This is the post of a small ladder frame on a robot tool; there are two per tool, so 40 a year. Measure heights from its foot.

Clamps grip it on all four sides: crossbars in front at 98.5 and 250.5 mm, an air cylinder on the inner side at 157 mm, a rear rail at 189 mm and a hose clip outside at up to 168 mm. Only one of the two posts carries the cylinder and the rear rail, but both are the same part. The clamps' jaws fit a dovetail 12.5 mm over the tips with 45° flanks, reach 2.2 mm deep, and seat on faces 9 mm from the post's axis. Clamps are 19 mm tall at the crossbars. Technicians must be able to slide any clamp along the post, and the upper crossbar up by 35 mm.

The foot is gripped by clamping plates on the front dovetail. The cylinder pushes the post backwards with 106 N. A plastic cap with a peg for a 12.5 mm hole closes the top. Indoor use; keep it light.

Every side needs the same dovetail and every clamp must slide, so the section has to be constant from end to end. That calls for extruded profile sawn to length, in 6063-T6, which extrudes cleanly into fine shapes.

The section is 18 mm across opposite faces, with four rails 2.5 mm high, so the jaws clear the core by 0.3 mm. The 12.5 mm bore takes the cap's peg and removes metal near the axis, where it adds little stiffness.

With 106 N at 157 mm, the stress at the foot is 106 × 157 / 560 mm³ = 30 MPa and the post bends about 0.4 mm at the cylinder and 0.9 mm at its top, counted without help from the clamping plates or the second post.

The upper clamp's top edge can rise to 250.5 + 9.5 + 35 = 295 mm, so the length is 300 mm. A fine V line marks the middle of each face.

The part in build123d (millimetres):

```python
"""Upright."""

import math
from collections import namedtuple
from build123d import *

G18 = 9.73  # ISO 228 G1/8
TAP_DRILL = {2: 1.6, 2.5: 2.05, 3: 2.5, 4: 3.3, 5: 4.2, 6: 5, G18: 8.8}
RAIL_W = 12.5
RAIL_H = 2.5
RAIL_TIP = 0.5
MARK_W, MARK_H = 0.6, 0.25  # V line along the middle of each face: width, depth
PROFILE = 18
PROFILE_BORE = 12.5
UPRIGHT_L = 300
Drill = namedtuple("Drill", "at along d depth tapped point", defaults=(0, 118))
Z = Vector(0, 0, 1)
UP = (Align.CENTER, Align.CENTER, Align.MIN)


def facing(origin, z):
    return Plane(origin, z_dir=z).location


def drill(*holes):
    for hole in holes:
        r = (TAP_DRILL[hole.d] if hole.tapped else hole.d) / 2
        with Locations(facing(hole.at, hole.along)):
            Cylinder(r, hole.depth, align=UP, mode=Mode.SUBTRACT)
            if hole.tapped:
                Cylinder(hole.d / 2, hole.tapped, align=UP, mode=Mode.SUBTRACT)
            if hole.point < 180:
                with Locations((0, 0, hole.depth)):
                    Cone(r, 0, r / math.tan(math.radians(hole.point / 2)), align=UP, mode=Mode.SUBTRACT)


def through(at, along, d, length, tapped=False):
    return Drill(at, along, d, length, length if tapped else 0, 180)


def outline(points, plane=Plane.XY, rounds=()):
    """A closed outline; rounds gives (corner, radius)."""
    with BuildSketch(plane) as sketch:
        Polygon(*points, align=None)
        for corner, radius in rounds:
            fillet(sketch.vertices().sort_by_distance((*points[corner], 0))[0], radius)
    return Sketch([f if f.normal_at().dot(plane.z_dir) > 0 else -f for f in sketch.sketch.faces()])


def rail(width, marked=False):
    """A rail from its right neck over the face, which lies at v = 0, to its left neck."""
    tip = width / 2
    side = [(tip - RAIL_H + RAIL_TIP, -RAIL_H), (tip, -RAIL_TIP), (tip - RAIL_TIP, 0)]
    mark = [(MARK_W / 2, 0), (0, -MARK_H), (-MARK_W / 2, 0)] if marked else []
    return side + mark + [(-u, v) for u, v in reversed(side)]


def square_section():
    core = PROFILE / 2 - RAIL_H
    side = [(core, core)] + [(u, PROFILE / 2 + v) for u, v in rail(RAIL_W, marked=True)]
    return side + [(-v, u) for u, v in side] + [(-u, -v) for u, v in side] + [(v, -u) for u, v in side]


length = UPRIGHT_L

with BuildPart() as part:
    extrude(outline(square_section()), length)
    drill(through((0, 0, 0), Z, PROFILE_BORE, length))

result = part.part
```
